Four flat links tie the walls of a folding quadrotor to one central hub, so that all its arms fold together. This part faces each side of a link, over a 0.365 mm core. From the hub's centre, the link's hinge to the arm's wall lies on the x axis from 23 to 36 mm and folds 110°; its hinge to the hub lies on the y axis from 5.8 to 13 mm and folds about 13°. The hub's next spoke occupies the space below a line from (6, 4.4) to (13, 2) and turns with the hub. Outside the link stands a fixed post of the controller's support: when the arms are fully folded, its nearest corner is at (21.5, 8.5). About 4 mN m passes through the link, in its own plane. The laboratory needs 80 faces a year, as light as they can be.

Two hinges at right angles have to be joined round a spoke that is in the way. The load hardly matters: 4 mN m in the plane of a strip some 8 mm wide gives well under 1 MPa. So I keep to 0.3 mm phenolic laminate, laser-cut, and let clearance draw the outline.

The inner edge runs from (6, 5) to (18, 0.9), parallel to the spoke and 0.6 mm above it. From there the link follows the wall hinge, 0.9 mm off its line, so that the skins stay about 0.24 mm apart at 110°. The hub hinge hardly folds, and 0.5 mm is enough there.

The outer edge is one straight line from (3.4, 14.3) down to (36, 2.6). It gives the hub hinge its full length and leaves only a 1.7 mm strip at the far end. With the arms folded it clears the post by 0.7 mm, so it must not bulge there.

CAD program (CadQuery, mm):

```python
"""Link skin."""

import cadquery as cq

SKIN = 0.3
WIDE_GAP, NARROW_GAP = 0.9, 0.5  # from a hinge line to the skins, which stay 0.25 apart in folds of 110 and 70 degrees
LINK_L, LINK_END, LINK_HEEL, LINK_THROAT = 36, 2.6, (3.4, 14.3), (6, 5)
LINK_WAIST = 18
HUB_IN, HUB_OUT = 5.8, 13  # its hinge on the hub

outline = [
    (NARROW_GAP, HUB_IN),
    LINK_THROAT,
    (LINK_WAIST, WIDE_GAP),
    (LINK_L, WIDE_GAP),
    (LINK_L, LINK_END),
    LINK_HEEL,
    (NARROW_GAP, HUB_OUT),
]

result = cq.Workplane("XY").polyline(outline).close().extrude(SKIN)
```
